- Inner end of a drone's folding arm: it holds the arm's tube and turns on the body's hinge. Datum: hinge axis, x outward along the arm, z up.
- Two cheeks, inner faces at ±10, each 5 mm thick. A 5 mm pivot pin, with a 1 mm washer at each cheek.
- The cheeks' front faces stand at x = 6, square to the open arm. The arm folds down 90°.
- A 4 mm lock bar lies across at x = -13.7, z = 7.0. It must stop the arm dropping. It slides 6.5 mm inboard on a line rising 3°, and should be pushed aside as the arm is raised.
- Each cheek has two 3 mm holes for the user's R-clip, which goes through the arm too: at x = -8.5, z = 0.4 with the arm open, and at x = 0.4, z = 8.5 with it folded.
- Tube: 25 mm outside, its end at x = 10.
- Motor leads pass from tube to body.
- Load: 33 N upward at x = 360.
- Outdoors. 1,800 a year.

Thrust gives 33 × 0.360 = 11.9 N m, and the cheeks' front faces are the best place to take it. A 29.5 mm collar at x = 6 bears on them up to 10.5 mm above the pivot, with at least 1.1 kN. The lock bar then carries only the arm's weight.

The part is turned from 40 mm 6061 bar, then milled and anodised. Behind the pivot is a heel 17.9 mm wide. Its top lies at 5° to the bar's path, so setting the bar a little further out takes up play, and its curved underside cams the bar back as the arm rises. An 11 mm fork through the heel lets the leads past.

The tube sits 33 mm deep in a 25.1 mm bore with a 1.45 mm wall. A sawn slit and two M2.5 screws in a lug underneath close it. A 3.1 mm hole at x = 18 takes a rivet that stops the tube turning. Two slots at 45° show whether the tube is home.

The model, in CadQuery:

```python
"""Root socket. x runs along the arm from the pivot."""

from math import cos, radians, sin, tan
import cadquery as cq

DIHEDRAL = 3
TUBE_D = 25
SOCKET_BORE = TUBE_D + 0.1  # takes a 25 mm tube; the slit closes it by up to 0.3
SLIT = 1
LEAD_IN = 0.4
M25 = 2.5
M25_CLEAR = 2.7
RIVET_D, RIVET_HOLE, RIVET_IN = 3, 3.1, 8  # a blind rivet from below, this far from the tube's end, clocks and keeps each arm tube
PIVOT_D = 5
CHEEK_GAP = 20
SAFETY_R, SAFETY_D = 8.5, 3  # an R-clip of the user's through these holes secures the arm, open or folded
LOCK_X = -14
LOCK_Z = 6.3
LOCK_D = 4
WEDGE = 5  # the heel's slope under the lock bar, whose stop nut is set to take up tolerance and wear
COLLAR_D, COLLAR_X = 29.5, (6, 8)
SOCKET_D, SOCKET_FLOOR, SOCKET_END = 28, 10, 43
ROOT_WASHER_T = 1
HEEL_W = CHEEK_GAP - 2 * ROOT_WASHER_T - 0.1
HEEL_TIP, HEEL_UNDER, FORK_W, CABLE_WAY_H = -17.5, 10.5, 11, 21
HEEL_WEDGE_END = -6
SIGHT_X, SIGHT_W, SIGHT_ANGLE = (12, 26), 4, 45
SOCKET_RIVET_X = 21.5
ROOT_LUG_X, ROOT_LUG_W, ROOT_LUG_DROP, ROOT_LUG_BEVEL, ROOT_LUG_R = 26, 9, 19.3, 4, 2
ROOT_PINCH_X, ROOT_PINCH_Z = (32.5, 39.5), -17
SAW_D = 32  # the slit runs out in the shape of its saw
ROOT_SAW_AT = (32, -26.5)
ROOT_RIVET_X = SOCKET_FLOOR + RIVET_IN
SIDES = (-1, 1)


def turned(x, y, angle):
    a = radians(angle)
    return x * cos(a) - y * sin(a), x * sin(a) + y * cos(a)


def rounded(*corners):
    """A polygon of corners (x, y) or (x, y, radius)."""
    points = [c[:2] for c in corners]
    outline = cq.Sketch().polygon(points + points[:1])
    for x, y, radius in (c for c in corners if any(c[2:])):
        outline = outline.vertices(cq.selectors.NearestToPointSelector((x, y, 0))).fillet(radius).reset()
    return outline


def along_x(x):
    """A section plane of an arm piece: its own x and y are the piece's y and z."""
    return cq.Workplane("YZ", origin=(x, 0, 0))


def lugged(x, length, d, lug_w, reach, root_r=1.5):
    """A round sleeve with its pinch lug."""
    lug = along_x(x).center(0, -reach / 2).rect(lug_w, reach).extrude(length)
    sleeve = along_x(x).circle(d / 2).extrude(length).union(lug)
    return sleeve.edges("|X").edges("<<Z[-2]").fillet(root_r)


def bore(floor, mouth, d=SOCKET_BORE):
    """A tube's seat with its lead-in."""
    return (
        cq.Workplane("XY")
        .polyline([(floor, 0), (mouth, 0), (mouth, d / 2 + LEAD_IN), (mouth - LEAD_IN, d / 2), (floor, d / 2)])
        .close()
        .revolve(360, (0, 0, 0), (1, 0, 0))
    )


def pinch_holes(points, width):
    """M2.5 holes across a slit lug: clear on one side of the slit, tapped on the other."""
    clear = cq.Workplane("XZ").pushPoints(points).circle(M25_CLEAR / 2).extrude(width / 2 + 0.1)
    tapped = cq.Workplane("XZ").pushPoints(points).circle(M25 / 2).extrude(-(width / 2 + 0.1))
    return clear.union(tapped)


def heel_outline():
    """The lock bar seats on the sloping top; the curved underside cams it back as the arm rises."""
    (bar_x, bar_z), slope = turned(LOCK_X, LOCK_Z, -DIHEDRAL), radians(WEDGE - DIHEDRAL)

    def top(x):
        return bar_z - LOCK_D / 2 / cos(slope) + (x - bar_x) * tan(slope)

    return rounded((COLLAR_X[0], top(HEEL_WEDGE_END)), (HEEL_WEDGE_END, top(HEEL_WEDGE_END)), (HEEL_TIP, top(HEEL_TIP), 1), (HEEL_TIP + 2, -6, 14),
                   (-6, -HEEL_UNDER, 10), (COLLAR_X[0], -HEEL_UNDER))


blend = (COLLAR_D - SOCKET_D) / 2
socket = (
    cq.Workplane("XY")
    .polyline([(COLLAR_X[0], 0), (SOCKET_END, 0), (SOCKET_END, SOCKET_D / 2), (COLLAR_X[1] + blend, SOCKET_D / 2), (COLLAR_X[1], COLLAR_D / 2),
               (COLLAR_X[0], COLLAR_D / 2)])
    .close()
    .revolve(360, (0, 0, 0), (1, 0, 0))
)

lug = lugged(ROOT_LUG_X, SOCKET_END - ROOT_LUG_X, SOCKET_D, ROOT_LUG_W, ROOT_LUG_DROP, ROOT_LUG_R)
socket = socket.union(lug.edges("|Y").edges("<X").chamfer(ROOT_LUG_BEVEL))

heel = (
    cq.Workplane("XZ")
    .placeSketch(heel_outline())
    .extrude(HEEL_W / 2, both=True)
    .cut(cq.Workplane("XZ").circle(PIVOT_D / 2).extrude(HEEL_W, both=True))
    .cut(cq.Workplane("XZ").center(*turned(-SAFETY_R, 0, -DIHEDRAL)).circle(SAFETY_D / 2).extrude(HEEL_W, both=True))
    .faces("<Y")
    .edges(cq.selectors.NearestToPointSelector((0, -HEEL_W / 2, 0)))
    .chamfer(LEAD_IN)
)
socket = (
    socket.union(heel)
    .cut(along_x(COLLAR_X[0]).rect(FORK_W, COLLAR_D).extrude(HEEL_TIP - COLLAR_X[0]))
    .cut(along_x(COLLAR_X[0]).slot2D(CABLE_WAY_H, FORK_W, 90).extrude(SOCKET_FLOOR - COLLAR_X[0]))
    .cut(bore(SOCKET_FLOOR, SOCKET_END))
)

sight = cq.Workplane("XY").center(sum(SIGHT_X) / 2, 0).slot2D(SIGHT_X[1] - SIGHT_X[0] + SIGHT_W, SIGHT_W).extrude(COLLAR_D)
for s in SIDES:
    socket = socket.cut(sight.rotate((0, 0, 0), (1, 0, 0), s * SIGHT_ANGLE))

socket = (
    socket
    .cut(cq.Workplane("XZ").center(SOCKET_RIVET_X, 0).circle(RIVET_D / 2).extrude(SOCKET_D, both=True))
    .cut(cq.Workplane("XY").center(ROOT_RIVET_X, 0).circle(RIVET_HOLE / 2).extrude(-SOCKET_D))
    .cut(cq.Workplane("XZ").center(ROOT_SAW_AT[0] + SAW_D / 2, ROOT_SAW_AT[1]).slot2D(2 * SAW_D, SAW_D).extrude(SLIT / 2, both=True))
    .cut(pinch_holes([(x, ROOT_PINCH_Z) for x in ROOT_PINCH_X], ROOT_LUG_W))
)

result = socket
```
